- Needed: 5,000 a year, to hold and insulate all wire joints behind a motor's stator.
- Datum: the plane of the twelve coil formers' rear ends, and the shaft axis. Each former has an inward flat 39.0 mm from the axis.
- Each coil sends two tails of 1.37 mm wire straight back, 3.5 mm past the plane. They lie at radius 42.6 mm, −8.1° from the tooth's centre line, and at radius 49.6 mm, +11.9°. Plus is clockwise as seen from behind.
- Jumpers of 2 mm join the tails. Three leads of 2.4 mm leave outward, each +23° from the centre line of one of three neighbouring teeth.
- Other leads pass outside radius 55.8 mm.
- An earthed steel plate stands 7.7 mm behind the plane. Leave 3 mm of air to it, after a film cover 0.5 mm thick.
- 122 V, hot, varnished in place.

The space behind the coils sets the height: 7.7 − 3 − 0.5 = 4.2 mm. I use all of it for a round trough with a 1.4 mm floor and 2.8 mm of depth, so the 2.4 mm leads lie below the rim and the film can close it.

The floor has 24 holes of 2 mm, one for each tail. The tails then stand about 2 mm above the floor, where they can be joined to the jumpers.

The outside is 111 mm across, clear of the leads beyond it. Three openings, 9 mm wide, let the phase leads out through the outer wall. A skirt 2 mm high fits inside the formers' flats and centres the ring while the varnish sets.

Glass-filled PBT is moulded in one piece. The walls have at least 1° of draft, and the mould parts at the face that rests on the formers.

CAD program (OpenSCAD, mm):

```openscad
// Connection ring. The trough in which the coils' tails are welded to jumpers and leads; it lies on the rear bobbin ends at z = 0, and its skirt centres it. z points forward, into the coils, so the trough lies below z = 0 and opens backward.

$fn = 96;
eps = 0.01;

CORE_DRAFT = 3; // faces that shrink on to the die
SLOTS = 12;
SLOT_ANGLE = 360 / SLOTS;
BOBBIN_DRAFT = 1;
WIRE_PITCH = 1.4;
COIL_X = 42.2; // the first turn
COIL_Y = 6;
COIL_ENDS = [[0, 0], [3, 9]]; // layer and step of the first and the last side; steps in half pitches
TAIL_HOLE = 2;
TROUGH_ID = 74.8; // the connection ring
TROUGH_OD = 111;
TROUGH_WALL = 1.4;
TROUGH_DEPTH = 2.8;
TROUGH_SKIRT = 2;
TROUGH_H = TROUGH_WALL + TROUGH_DEPTH;
OUTLET_ANGLE = 23; // where a phase lead leaves it, from that coil's tooth
OUTLET_W = 9;

function lean(height, angle = CORE_DRAFT) = height * tan(angle);

// Where a side of the coil stands, by layer and step; odd steps lie on the +y side of the tooth.
function coil_side(layer, step) = [
    COIL_X + step * WIRE_PITCH / 2,
    (step % 2 == 1 ? 1 : -1) * (COIL_Y + layer * WIRE_PITCH)
];

inner = TROUGH_ID / 2;
outer = TROUGH_OD / 2;
slope = lean(TROUGH_H, BOBBIN_DRAFT);

skirt = [
    [inner, 0],
    [inner + slope, TROUGH_SKIRT],
    [inner + TROUGH_WALL - slope, TROUGH_SKIRT],
    [inner + TROUGH_WALL, 0]
];
trough = [
    [outer, 0],
    [outer - slope, -TROUGH_H],
    [inner + slope, -TROUGH_H]
];
// The channel runs on to twice its depth, so that only the corners of its floor are rounded in the part.
channel = [
    [outer - TROUGH_WALL, -TROUGH_WALL],
    [outer - TROUGH_WALL + 2 * slope, -TROUGH_WALL - 2 * TROUGH_DEPTH],
    [inner + TROUGH_WALL - 2 * slope, -TROUGH_WALL - 2 * TROUGH_DEPTH],
    [inner + TROUGH_WALL, -TROUGH_WALL]
];

module half_section() {
    difference() {
        polygon(concat(skirt, trough));
        offset(r = TROUGH_WALL / 2)
            offset(delta = -TROUGH_WALL / 2)
                polygon(channel);
    }
}

// A gap in the outer wall, level with the channel's floor and drafted along its sides.
module outlet() {
    top = OUTLET_W / 2 - lean(TROUGH_DEPTH);
    bottom = OUTLET_W / 2 + lean(eps);
    rotate([90, 0, 90])
        linear_extrude(4 * TROUGH_WALL, center = true)
            polygon([
                [-bottom, -TROUGH_H - eps],
                [bottom, -TROUGH_H - eps],
                [top, -TROUGH_WALL],
                [-top, -TROUGH_WALL]
            ]);
}

difference() {
    rotate_extrude($fn = 240)
        half_section();

    for (k = [0 : SLOTS - 1], end = COIL_ENDS)
        rotate(k * SLOT_ANGLE)
            translate(concat(coil_side(end[0], end[1]), -TROUGH_WALL - eps))
                cylinder(d = TAIL_HOLE, h = TROUGH_WALL + 2 * eps);

    for (k = [0 : 2])
        rotate(OUTLET_ANGLE - k * SLOT_ANGLE)
            translate([outer, 0, 0])
                outlet();
}
```
